The auger of a hand-cranked meat grinder turns in the aluminium barrel's rear wall and needs a bearing there. Measure from the wall's inner face.

- Seat: a 17 mm bore, 16.5 mm long, in a boss 22 mm across. Its inner edge has a small lead-in. The bearing goes in from inside with a bench press and stays in for life.
- Journal: 13.3 mm, aluminium, 60 turns a minute.
- Thrust: the auger's 24 mm collar pushes toward the wall. Its face must run 2 mm in front of it.
- Radial load: about 140 N at the hardest cranking.
- The user pulls the auger out to wash it and slides it back unseen. Its tip is 9.7 mm across.
- Meat juice, fat and hot washing water; no lubrication.
- 100,000 a year.

Acetal runs dry against aluminium, stands washing and can be moulded to size. The radial load is small for it: 140 N on 13.3 x 16 mm is under 0.7 MPa.

The seat is moulded at 17.2 mm, 0.2 mm tight in its bore. Pressing closes the inside by about as much, so the bore starts at 13.7 mm and ends at 13.5 mm, which leaves the journal 0.2 mm. A flange 24 mm across and 2 mm thick fills the space before the wall and takes the collar's thrust.

The sleeve is 18 mm long over all and ends just inside the boss. A 1.5 mm chamfer at the flange catches the auger's tip up to 3.5 mm off centre. The mould opens along the axis, and acetal shrinks enough to free the short seat without draft.

The model, in OpenSCAD:

```openscad
// Bushing. Its origin is on the axis at the flange's running face, 2 mm in front of the wall's inner face; +Z points into the seat.

$fn = 96;

BUSH_D = 17;
BUSH_BORE = 13.5;
BUSH_L = 18;
BUSH_FLANGE_T = 2;
COLLAR_D = 24;
BUSH_PRESS = 0.2;
FUNNEL = 1.5;
FILLET = 0.5;

bore = (BUSH_BORE + BUSH_PRESS) / 2;
seat = (BUSH_D + BUSH_PRESS) / 2;

module bushing() {
    rotate_extrude()
        polygon(concat(
            [
                [bore + FUNNEL, 0],
                [COLLAR_D / 2, 0],
                [COLLAR_D / 2, BUSH_FLANGE_T]
            ],
            [
                for (a = [270:-7.5:180])
                    [seat + FILLET + FILLET * cos(a), BUSH_FLANGE_T + FILLET + FILLET * sin(a)]
            ],
            [
                [seat, BUSH_L - 1],
                [seat - 0.4, BUSH_L],
                [bore, BUSH_L],
                [bore, FUNNEL]
            ]
        ));
}

bushing();
```
